An aluminium sleeve leaves a battery box through a gap in each side wall, and the joint has to keep out showers while the wearer's movements work the two against each other. In mm, with y up the box and z out from its floor, the gap runs from y -39.4 to -3.4 at mid-height, from z 2.8 to the open rim at z 25, with sides that spread 3 degrees and 4 mm corners, in a wall 1.8 thick; a lid's soft seal closes the rim. The sleeve's axis is at y -25.6, z 13.9, its section leans 18 degrees and measures 15.5 x 21.5, with a 1 mm rib on one side and a crest that reaches 19.5 above the axis, and 40,000 seals are needed a year.

The sleeve's section is awkward, but it stays the same from well inside the wall to 3 mm outside it, so a flat slab with the right hole fits it. That makes this a piece of NBR sheet, cut by water jet, and needs no mould. A punching die won't do: the rubber is only 1.75 wide between the hole and the rim and 2.0 between the hole and the foot, half the sheet's thickness or less, and such strips bend away from the blade and come out with hollow flanks.

The hole follows the sleeve's outline, crest and rib included, 0.45 smaller all round. The rubber is stretched on from the sleeve's end and grips by itself. The outside is 0.2 larger than the gap at its sides and foot, so it is squeezed as it slides in. The spreading sides let it start easily and tighten at the end. Its top is level with the rim, where the lid's seal lies on it.

At 4 mm it is more than twice as thick as the wall, so it still fills the gap if it sits a millimetre off.

CAD program (CadQuery, mm):

```python
"""Tube boot. It seals the sleeve in the tray's wall. x and y are the box's y and z."""

import math
import cadquery as cq

POD_LEAN = 8
TUBE_H = 18
TUBE_W = 12
TUBE_R = 2
TUBE_UP = 103
SLEEVE_WALL = 1.6
SLEEVE_PLAY = 0.3
SLEEVE_RIB = (6, 1)
CREST_FOOT = 12.9
CREST_TOP = 19.5
CREST_REAR = 4
CREST_FACE = 12
GIB_W = 8
BOOT_SQUEEZE = 0.2
BOOT_GRIP = 0.45
BELT_LEAN = 10
BELT_BACK = 106
BOX_STANDOFF = 3
BOX_UP = 94
TRAY_TOP = 25
BOX_TUBE_Z = 13.9
BOOT_SPAN, BOOT_FOOT, BOOT_R, BOOT_L = (-39.4, -3.4), 2.8, 4, 4


def sin(angle):
    return math.sin(math.radians(angle))


def cos(angle):
    return math.cos(math.radians(angle))


def tan(angle):
    return math.tan(math.radians(angle))


TUBE_TWIST = POD_LEAN + BELT_LEAN
TUBE_BACK = (BELT_BACK + BOX_STANDOFF + BOX_TUBE_Z - TUBE_UP * sin(TUBE_TWIST)) / cos(TUBE_TWIST)
BOX_TUBE_Y = TUBE_UP * cos(TUBE_TWIST) - TUBE_BACK * sin(TUBE_TWIST) - BOX_UP


def rounded(corners):
    """A plate as thick as the boot, from its corners (x, y) or (x, y, radius)."""
    plate = cq.Workplane("XY").polyline([corner[:2] for corner in corners]).close().extrude(BOOT_L)
    for x, y, radius in [corner for corner in corners if corner[2:]]:
        plate = plate.edges(cq.selectors.NearestToPointSelector((x, y, BOOT_L / 2))).fillet(radius)
    return plate


SLEEVE_HALF = (TUBE_W + SLEEVE_PLAY) / 2 + SLEEVE_WALL


def back_plate():
    """The sleeve's section about its own axis, before it is turned into place: its crest points to +y, and a rib for the stop screws to +x."""
    front = lambda z: (BOX_TUBE_Z + z * sin(TUBE_TWIST) - CREST_FACE) / cos(TUBE_TWIST)
    foot, shoulder = TUBE_H / 2, GIB_W / 2 + SLEEVE_PLAY + SLEEVE_WALL
    body = (
        cq.Workplane("XY")
        .moveTo(0, SLEEVE_PLAY / 2)
        .rect(2 * SLEEVE_HALF, TUBE_H + SLEEVE_PLAY + 2 * SLEEVE_WALL)
        .extrude(BOOT_L)
        .edges("|Z")
        .fillet(TUBE_R + SLEEVE_WALL)
    )
    crest = rounded([(-shoulder, foot), (front(foot), foot), (front(CREST_TOP), CREST_TOP, 1), (-CREST_REAR, CREST_TOP, 1.5), (-CREST_REAR, CREST_FOOT + 1.5, 2), (-shoulder, CREST_FOOT - 0.5, 1.5)])
    rib = (
        cq.Workplane("XY")
        .moveTo(SLEEVE_HALF, 0)
        .rect(2 * SLEEVE_RIB[1], SLEEVE_RIB[0])
        .extrude(BOOT_L)
        .edges("|Z")
        .fillet(0.5)
    )
    return body.union(crest).union(rib)


def notch(low, high, foot, radius, grow=0):
    """A gap in the tray's wall, with sides that open toward the rim."""
    lean = (TRAY_TOP - foot) * tan(3)
    return rounded([(low - grow + lean / 2, foot - grow, radius + grow), (high + grow - lean / 2, foot - grow, radius + grow), (high + grow + lean / 2, TRAY_TOP), (low - grow - lean / 2, TRAY_TOP)])


sleeve = (
    back_plate()
    .faces(">Z")
    .wires()
    .toPending()
    .offset2D(-BOOT_GRIP)
    .extrude(2 * BOOT_L, combine=False, both=True)
    .rotate((0, 0, 0), (0, 0, 1), TUBE_TWIST - 90)
    .translate((BOX_TUBE_Y, BOX_TUBE_Z, 0))
)
boot = notch(*BOOT_SPAN, BOOT_FOOT, BOOT_R, BOOT_SQUEEZE).cut(sleeve)

result = boot
```
